- First reduction in a sweeping robot's drive. It turns the motion of a lying motor upright.
- Datum: the gear's vertical axis and its lower face, z = 0.
- Turns on a fixed 2 mm steel pin, between stops at z = -0.2 and 6.05. A pad at z = 5.1, 8.3 mm from the axis, backs it over the motor.
- Driven 4:1 by an acetal pinion: 8 teeth, module 0.5, 20°, profile shift +0.3, tip radius 2.6 mm. Its axis is horizontal at z = 1.1, and it covers radii from 6.1 to 11.8 mm.
- Drives, at 3:1, an acetal wheel with 36 teeth, module 0.5, shift -0.3. That wheel's axis is 11.94 mm away and it lies from z = 0.4 to 2.2.
- The motor runs at 7,000 rpm and gives 2.5 mN m at stall.
- Greased, in a closed case; 200,000 a year.

Both mates are acetal, so I choose PA6: unlike plastics wear less on each other. The ratios fix 32 crown teeth and a 12-tooth pinion, moulded as one piece.

The crown teeth hang from a 1.2 mm disc whose underside is at z = 3.85, which is 0.15 mm above the motor pinion's tips. They reach 0.95 mm into the pinion and end at z = 2.75, so the 36-tooth wheel passes 0.55 mm beneath them. They occupy radii from 8 to 9.2 mm, starting at the pitch radius. Their flanks change along that length to suit the pinion.

The small pinion fills the height from z = 0 to the disc. At stall it carries 10 mN m / 3 mm = 3.3 N. Between its 2.15 mm bore and the tooth roots 1.45 mm of plastic remains.

A 4.2 mm hub rises to z = 6 and runs against the upper stop. All teeth lie in one mould half, and the gate is on the disc's plain rim.

CAD program (CadQuery, mm):

```python
"""Crown gear."""

from math import acos, cos, pi, radians, sin, tan
import cadquery as cq

BLEND = 0.7
DRAFT = 1
MODULE, PRESSURE, SHIFT, BACKLASH = 0.5, radians(20), 0.3, 0.05  # backlash is taken off each tooth
MOTOR_TEETH = 8
CROWN_TEETH = 32
CROWN_PINION_TEETH = 12
CROWN_Z, CROWN_H, CROWN_T, CROWN_FACE = 38.4, 6, 1.2, 1.2
CROWN_TIP, CROWN_ROOT = 1.65, 2.75  # above the motor's axis
GEAR_HUB_D = 4.2
GEAR_BORE_D = 2.15
SPLIT_Z = 39.5


def lean(height, taper=DRAFT):
    """How much a drafted feature narrows across, over that height."""
    return 2 * abs(height) * tan(radians(taper))


def hub(d, z0, z1):
    """A drafted round boss from z0 up to z1, with a fillet round its root."""
    r = d / 2 - lean(BLEND) / 2
    middle = BLEND * (1 - cos(pi / 4))
    return (
        cq.Workplane("XZ")
        .moveTo(0, z0)
        .lineTo(r + BLEND, z0)
        .threePointArc((r + middle, z0 + middle), (r, z0 + BLEND))
        .lineTo(d / 2 - lean(z1 - z0) / 2, z1)
        .lineTo(0, z1)
        .close()
        .revolve(360, (0, 0, 0), (0, 1, 0))
    )


def half_tooth(teeth, module, shift, r):
    """Half the angle that an involute tooth takes up at radius r."""
    involute = lambda angle: tan(angle) - angle
    base_r = module * teeth / 2 * cos(PRESSURE)
    thickness = module * (pi / 2 + 2 * shift * tan(PRESSURE)) - BACKLASH
    return thickness / (module * teeth) + involute(PRESSURE) - involute(acos(min(base_r / r, 1)))


def spur_flank(teeth, module, shift, addendum):
    """The (radius, half angle) points of one flank, from the bottom of its round root."""
    pitch_r = module * teeth / 2
    root_r, foot_r, tip_r = (pitch_r + module * (shift + height) for height in (-1.25, -1, addendum))
    start_r = pitch_r * cos(PRESSURE)
    radii = [root_r, foot_r, start_r, (start_r + tip_r) / 2, tip_r]
    return [(r, half_tooth(teeth, module, shift, r)) for r in radii]


def pinion_outline(teeth, turn=0.5):
    """Outline of a pinion; turn is in pitches."""
    at = lambda r, angle: (r * cos(angle), r * sin(angle))
    pitch = 2 * pi / teeth
    (root_r, _), foot, start, middle, tip = spur_flank(teeth, MODULE, SHIFT, 0.9)
    outline = cq.Workplane("XY").moveTo(*at(foot[0], turn * pitch - foot[1]))
    for k in range(teeth):
        a = (k + turn) * pitch
        outline = (
            outline.lineTo(*at(start[0], a - start[1]))  # radial below the base circle
            .threePointArc(at(middle[0], a - middle[1]), at(tip[0], a - tip[1]))
            .threePointArc(at(tip[0], a), at(tip[0], a + tip[1]))
            .threePointArc(at(middle[0], a + middle[1]), at(start[0], a + start[1]))
            .lineTo(*at(foot[0], a + foot[1]))
            .threePointArc(at(root_r, a + pitch / 2), at(foot[0], a + pitch - foot[1]))
        )
    return outline.close()


def crown_tooth(r):
    """Section of a face-gear tooth at radius r: the rack that meshes with the motor pinion there."""
    rolling_r = r * MOTOR_TEETH / CROWN_TEETH
    slope = tan(acos(MODULE * MOTOR_TEETH / 2 * cos(PRESSURE) / rolling_r))
    half = pi * r / CROWN_TEETH - rolling_r * half_tooth(MOTOR_TEETH, MODULE, SHIFT, rolling_r) - BACKLASH
    corners = [(half + (h - rolling_r) * slope, SPLIT_Z - CROWN_Z + h) for h in (CROWN_TIP, CROWN_ROOT)]
    points = corners + [(-y, z) for y, z in corners[::-1]]
    return cq.Wire.makePolygon([cq.Vector(r, y, z) for y, z in points], close=True)


def bore(d, z0, z1):
    """A hole through a hub, chamfered at both ends."""
    r, mouth_r = d / 2, d / 2 + 0.25
    depth = (mouth_r - r) / tan(radians(40))
    return (
        cq.Workplane("XZ")
        .polyline([(0, z0), (mouth_r, z0), (r, z0 + depth), (r, z1 - depth), (mouth_r, z1), (0, z1)])
        .close()
        .revolve(360, (0, 0, 0), (0, 1, 0))
    )


disc_z, inner_r = SPLIT_Z + CROWN_ROOT - CROWN_Z, MODULE * CROWN_TEETH / 2
tooth = cq.Solid.makeLoft([crown_tooth(inner_r), crown_tooth(inner_r + CROWN_FACE)])
teeth = (
    cq.Workplane("XY")
    .polarArray(0, 180 / CROWN_TEETH, 360, CROWN_TEETH)
    .eachpoint(lambda loc: tooth.moved(loc))
)
disc = cq.Workplane("XY", origin=(0, 0, disc_z)).circle(inner_r + CROWN_FACE + 0.15).extrude(CROWN_T)

result = (
    pinion_outline(CROWN_PINION_TEETH)
    .extrude(disc_z)
    .union(disc)
    .union(teeth)
    .union(hub(GEAR_HUB_D, disc_z + CROWN_T, CROWN_H))
    .cut(bore(GEAR_BORE_D, 0, CROWN_H))
)
```
